A toy car's wheel is driven and carried by this short axle. Positions run from the outer bearing's outside face inward, in mm.

- Outer bush: bore 4, from 0 to 2.5. Inner bush: bore 3, from 10 to 12.5.
- A motor stands across the end at 12.5 and must not be touched.
- Output gear: acetal, bore 2.85, from 2.7 to 5.8, pressed on from the inner end. It must not slip.
- Wheel: hexagon socket 7.1 across flats, from -0.2 to -1.9. An M2 x 4 screw, through a 1 mm floor beyond it, holds the wheel on.
- Torque: up to 0.081 N m, in both directions.
- Wheel load: 3.4 N, in the tyre's middle plane at 18.6.
- Damp and grit reach the outer end.

400,000 are needed a year, so waste matters.

Turning this from 7 mm hexagon bar would cut most of the metal away. At 400,000 a year I head it from wire instead, in a soft low-carbon steel, and zinc plate it.

The head is a hexagon 7 mm across flats and 1.8 mm thick, which fills the wheel's socket and stands 0.1 mm out of it, to keep the wheel off the outer bush. Behind it comes a 3.95 mm journal for the outer bush, then a step down to 2.95 mm. The step is the shoulder for the gear, and the same 2.95 mm gives the gear 0.1 mm of press and runs in the inner bush. Acetal's grip on plain steel slackens with time, and a plain seat has nothing else to hold the gear by. So a straight knurl is rolled under the gear, from 3 to 5.5, with 30 crests that measure 3.1 mm across and grooves 0.15 mm deep. The crests stand 0.075 mm above the plain seat. The torque puts 81 N mm / 1.5 mm = 54 N on 30 x 2.5 x 0.075 = 5.6 mm² of their flanks, which is 10 MPa, and acetal yields at about 60. The tip ends 0.2 mm short of the motor.

The wheel load bends it most at the head: 3.4 N x 18.7 mm = 64 N mm. Even on the 2.8 mm between the knurl's grooves that would be only 30 MPa.

The head is tapped M2 to 3.7 mm, since the screw enters 3 mm.

CAD program (FreeCAD, mm):

```python
"""Axle. The outer bush's outside face, the brief's 0, lies at z = -18.6; +z points inward."""

import math
import FreeCAD as App
import Part
from FreeCAD import Vector

LAYERS = [(-10.3, -8.8), (-12.3, -10.5), (-15.9, -12.8)]  # lower and upper faces of the train's gears; the last is the output gear
INNER_BUSH = (3, 5, 2.5)
OUTER_BUSH = (4, 6, 2.5)
BUSH_PLAY = 0.05
AXLE_D, AXLE_JOURNAL_D, AXLE_HEX, AXLE_HEAD_Z, AXLE_HEAD_H, AXLE_TIP_Z = INNER_BUSH[0] - BUSH_PLAY, OUTER_BUSH[0] - BUSH_PLAY, 7, -18.7, 1.8, -6.3
AXLE_TAP_L, AXLE_DRILL_L = 3.7, 4.4  # M2
KNURL_D, KNURL_DEPTH, KNURL_CRESTS, KNURL_INSET = 3.1, 0.15, 30, 0.3  # a straight knurl keeps the gear from slipping; it ends short of the gear's faces


def tan(degrees):
    return math.tan(math.radians(degrees))


def polar(r, degrees):
    return r * math.cos(math.radians(degrees)), r * math.sin(math.radians(degrees))


def outline(points):
    return Part.Face(Part.makePolygon(points + points[:1]))


def turned(points):
    """A profile of (radius, z) revolved about z."""
    return outline([Vector(r, 0, z) for r, z in points]).revolve(Vector(0, 0, 0), Vector(0, 0, 1), 360)


def prism(points, z, height):
    return outline([Vector(x, y, z) for x, y in points]).extrude(Vector(0, 0, height))


def hexagon(z, across_flats, height):
    corner = across_flats / 2 / math.cos(math.radians(30))
    return prism([polar(corner, 60 * k) for k in range(6)], z, height)


shoulder, end = LAYERS[2][0], AXLE_HEAD_Z - AXLE_HEAD_H
knurl, root = (shoulder + KNURL_INSET, LAYERS[2][1] - KNURL_INSET), KNURL_D / 2 - KNURL_DEPTH
crests = [polar(root if k % 2 else KNURL_D / 2, 180 * k / KNURL_CRESTS) for k in range(2 * KNURL_CRESTS)]

axle = turned([(0, AXLE_HEAD_Z), (AXLE_JOURNAL_D / 2, AXLE_HEAD_Z), (AXLE_JOURNAL_D / 2, shoulder - 0.1), (AXLE_D / 2, shoulder + 0.1), (AXLE_D / 2, AXLE_TIP_Z - 0.2), (AXLE_D / 2 - 0.2, AXLE_TIP_Z), (0, AXLE_TIP_Z)])
# the knurl takes the place of a ring of the plain seat; its crests are raised from its grooves
axle = axle.cut(turned([(root - 0.2, knurl[0]), (KNURL_D / 2, knurl[0]), (KNURL_D / 2, knurl[1]), (root - 0.2, knurl[1])]))
axle = axle.fuse(prism(crests, knurl[0], knurl[1] - knurl[0])).removeSplitter()
axle = axle.fuse(hexagon(end, AXLE_HEX, AXLE_HEAD_H)).removeSplitter()
axle = axle.cut(turned([(0, end), (1, end), (1, end + AXLE_TAP_L), (0.8, end + AXLE_TAP_L), (0.8, end + AXLE_DRILL_L), (0, end + AXLE_DRILL_L + 0.8 / tan(59))]))

result = axle.removeSplitter()
Part.show(result)
```
